The hinges of an insulated cabinet door screw onto its side wall, which is only 1 mm mild steel. Design the backing welded inside the wall at each corner: 8,000 a year, four to a door, two of them turned over for the top.

Datum: midway between the hinge's two M5 screws, on the wall's inner face at a lower corner. The screws are 20 above and 20 below. The door's front sheet is 51 ahead, with a 1 mm inside bend; the bottom sheet is 75 below; the door's back sheet is 12 behind. Insulation starts 6 inside the wall.

A slanted open seam crosses the wall, from 68 below at 31 ahead to 33 below at the back. A handle's M4 screw, in a collar 5 across, comes through 40 ahead and 20.5 above.

The hinge leaf is 60 high. Someone leaning on the door puts up to 500 N on the hinge pin, square to the wall and 20 from the screws.

The hinge twists the wall with 500 × 20 = 10,000 N mm. Over the leaf's 60 mm height, 1 mm sheet would see 1,000 MPa and yield; 5 mm of steel sees 40 MPa. Five millimetres also gives the M5 screws six turns of thread and stays 1 mm short of the insulation.

The plate is 58 × 105, to fill the corner. It runs from 49 ahead, just clear of the front bend, to 9 behind, and from 73 below to 32 above. So it crosses the slanted seam, and its welds tie both sides of the seam together.

A 7 mm hole clears the handle screw's collar by 1 mm all round. Since top and bottom corners mirror each other, the plate turned over fits the top.

It is DC01, like the wall, for welding: laser cut, its hinge holes drilled and tapped, and powder coated with the door.

The model, in FreeCAD:

```python
"""Lower hinge plate. Turned over, it is the upper one."""

import FreeCAD as App
import Part
from FreeCAD import Vector

HEIGHT = 905
HINGE_Z = (136, 829)
HINGE_PITCH = 40
HINGE_REACH = 20
TAPPED_T = 5
HINGE_Y = -7
HINGE_SCREWS = [(HINGE_Y + HINGE_REACH, z + s * HINGE_PITCH / 2) for z in HINGE_Z for s in (-1, 1)]
DOOR_H = 845
DOOR_FRONT = -79
DOOR_BOTTOM = HEIGHT - DOOR_H
DOOR_Z = HEIGHT - DOOR_H / 2
DOOR_SCREWS = [(HINGE_Y - HINGE_REACH, z) for y, z in HINGE_SCREWS]
RAIL_HOLE_Y = 12
RAIL_HOLES = (-326, 0, 326)
RAIL_SCREWS = [(DOOR_FRONT + RAIL_HOLE_Y, DOOR_Z + z) for z in RAIL_HOLES]


def hole(x, y, r):
    return Part.makeCylinder(r, TAPPED_T + 2, Vector(x, y, -1))


def plate(w, h, t, r):
    box = Part.makeBox(w, h, t, Vector(-w / 2, -h / 2, 0))
    corners = [e for e in box.Edges if abs(e.CenterOfMass.z - t / 2) < 1e-6]
    return box.makeFillet(r, corners)


def hinge_backing(front, below, above, tapped):
    """A plate behind the sheet, measured from the middle between a leaf's two screws."""
    backing = plate(front + 9, below + above, TAPPED_T, 2)
    backing = backing.translated(Vector((9 - front) / 2, (above - below) / 2, 0))
    if tapped:
        backing = backing.cut([hole(0, s * HINGE_PITCH / 2, 2.5) for s in (-1, 1)])
    return backing


tapped = True

backing = hinge_backing(DOOR_SCREWS[0][0] - DOOR_FRONT - 3, HINGE_Z[0] - DOOR_BOTTOM - 3, 32, tapped)
backing = backing.cut(hole(RAIL_SCREWS[0][0] - DOOR_SCREWS[0][0], RAIL_SCREWS[0][1] - HINGE_Z[0], 3.5))

result = backing
Part.show(result)
```
